Design a fixed hand for a desktop humanoid, one design for left and right. It carries 0.1 kg and is what the robot pushes on when it gets up.

Datum: the forearm's lower end on the arm's centre line; x outward, y up, z fore and aft. The forearm has a socket centred at y 3.8, open at x -15.5 and closed at x 13.8. Inside it is 17.3 mm wide and 4.7 mm high at the mouth, tapering to 16.7 and 4.1 mm. Its floor is 1.45 mm thick at the mouth, with a slot 4.9 narrowing to 4.4 mm wide, which ends at x 9.3. Screws of 2 mm at z ±6.3 come through the closed end and enter by 4.3 mm.

A thumb, 8 mm thick, lies on the front of the palm, with 2 mm screws at (-2, -6.5) and (-7.5, -8) that enter by 4 mm.

The elbow can press 13.5 N fore or aft at the fingertips. Leads pass at x -17. Each year we need 2,000.

The forearm's socket decides the top of the hand. A tapered tang, 16.5 mm wide and 4 mm high at its outer end, fills it. A 14 mm wide cuff follows the underside of the socket's floor. Tang and cuff hold that floor between them, so bending goes into the socket and the screws only stop the hand sliding out.

Between them a neck, 4.2 mm thick and 20 mm long, passes the slot. The fingertips end 36 mm below the forearm: 13.5 N x 38 mm / (20 x 4.2² / 6) = 9 MPa, which ABS carries easily.

The palm continues at 4.2 mm, just enough for the thumb's screws. Two ribs stiffen it against the 22.5 mm wide back and the curled fingers, which are moulded as one block with a groove.

Front and rear halves are alike. The thumb can go on either face, so one mould makes both hands. It parts on the middle plane, with a slide outside for the screw holes and the groove.

The part in CadQuery (millimetres):

```python
"""Hand. x outward, y up from the wrist, z fore and aft. Tang and cuff hold the forearm's floor between them; the screws only keep the hand from sliding out."""

import math
import cadquery as cq

PILOT = 1.6
LEAST_DRAFT = 0.6
FOREARM_OUT = 15.5
FOREARM_WALL = 1.7
WRIST_R = 3.8
WRIST_SCREW = 6.3
TANG_H, TANG_W, TANG_START, CUFF_W = 4, 16.5, -12.5, 14  # the hand's tapered tang in the forearm's socket, and its cuff under it
HAND_W = 22.5
FINGERS_W = 20.5
PALM_T = 4.2
HAND_PAD_W = 14
THUMB_SCREWS = [(-2, -6.5), (-7.5, -8)]


def lean(height):
    return height * math.tan(math.radians(LEAST_DRAFT))


def inset(corners, distance):
    """Counterclockwise corners, with every side moved inward."""
    spots, moved = [cq.Vector(*c[:2]) for c in corners], []
    for k, (spot, corner) in enumerate(zip(spots, corners)):
        before = (spot - spots[k - 1]).normalized()
        after = (spots[(k + 1) % len(spots)] - spot).normalized()
        reach = distance / (1 + before.dot(after))
        x = spot.x - (before.y + after.y) * reach
        y = spot.y + (before.x + after.x) * reach
        moved.append((x, y, *[radius - distance for radius in corner[2:]]))
    return moved


def outline(corners, z=0):
    """A closed wire through corners (x, y) or (x, y, radius)."""
    spots, legs = [cq.Vector(*c[:2]) for c in corners], []
    for k, (spot, corner) in enumerate(zip(spots, corners)):
        back, on = (spots[k - 1] - spot).normalized(), (spots[(k + 1) % len(spots)] - spot).normalized()
        radius, half = corner[2] if len(corner) > 2 else 0, math.acos(back.dot(on)) / 2
        reach, crown = radius / math.tan(half), radius / math.sin(half) - radius
        legs.append((spot + back * reach, spot + (back + on).normalized() * crown, spot + on * reach))
    wire = cq.Workplane("XY", origin=(0, 0, z)).moveTo(legs[-1][2].x, legs[-1][2].y)
    for start, crown, end in legs:
        wire = wire.lineTo(start.x, start.y)
        if (end - start).Length > 1e-5:
            wire = wire.threePointArc((crown.x, crown.y), (end.x, end.y))
    return wire.close().val()


def pad(corners, height, blend=0):
    """A drafted pad up from the middle plane; a blend rounds its far end."""
    ends = [outline(corners), outline(inset(corners, lean(height)), height)]
    feature = cq.Workplane(obj=cq.Solid.makeLoft(ends, True))
    if blend:
        feature = feature.faces(">Z").edges().fillet(blend)
    return feature


TANG_END = FOREARM_OUT - FOREARM_WALL
NECK_END = 9
HAND_BACK = [(7, -2), (7, -15), (6.2, -18), (10, -19), (11, -16), (11, -15), (10.5, -14.4), (11, -13.8), (11, -3.5), (10, -2)]  # outward, up from the wrist; a crease marks the knuckles
FINGERS = [(6.6, -17), (3.5, -23.5), (-7.5, -33.5, 1), (-5.3, -36.3, 1), (6.8, -26), (9.7, -18.3)]
FINGER_GROOVE = [(12, -19.5), (8.2, -19.5), (5.9, -25.3), (-3.5, -33.4), (-3.5, -38), (12, -38)]
PALM = [(-11, WRIST_R), (-11, -11, 2), (-2, -14), (-0.5, -18), (5, -23), (NECK_END, -17), (NECK_END, WRIST_R)]
HAND_PAD = [(9, -3.8), (9, -12.7), (12.5, -11.5, 1.2), (12.5, -5, 1.2)]
HAND_RIBS = [[(0.5, -13), (-0.5, -16), (8, -16), (8, -13)], [(2.2, -6.5), (2.2, -9), (8, -9), (8, -6.5)]]

cuff = [(x, lean(x + FOREARM_OUT) - 0.05) for x in (9.8, -11.2)] + [(-11.2, -2.2), (9.8, -2.2)]
upper = [(x, TANG_H / 2 + lean(TANG_END - x)) for x in (TANG_END + 3, TANG_START)]
tang = [(x, WRIST_R + y) for x, y in upper] + [(x, WRIST_R - y) for x, y in upper[::-1]]

# the fore half, then its mirror image
half = pad(PALM, PALM_T / 2)
for corners, width in ((HAND_BACK, HAND_W), (FINGERS, FINGERS_W), (cuff, CUFF_W), *[(rib, FINGERS_W - 1) for rib in HAND_RIBS]):
    half = half.union(pad(corners, width / 2))
half = half.union(pad(HAND_PAD, HAND_PAD_W / 2, blend=1))
half = half.union(pad(tang, TANG_W / 2, blend=1.7))
hand = half.union(half.mirror("XY"))

tang_end = cq.Workplane("YZ", origin=(TANG_END, 0, 0))  # points are (y, z), the normal is +x
hand = (
    hand.cut(tang_end.rect(50, 50).extrude(5))
    .cut(cq.Workplane("XY").polyline(FINGER_GROOVE).close().extrude(0.6, both=True))
    .cut(cq.Workplane("XY").pushPoints(THUMB_SCREWS).circle(PILOT / 2).extrude(PALM_T, both=True))
    .cut(tang_end.pushPoints([(WRIST_R, z) for z in (-WRIST_SCREW, WRIST_SCREW)]).circle(PILOT / 2).extrude(-5.2))
    .cut(tang_end.pushPoints([(-8, 0)]).circle(1).extrude(9.5 - TANG_END))
)

result = hand
```
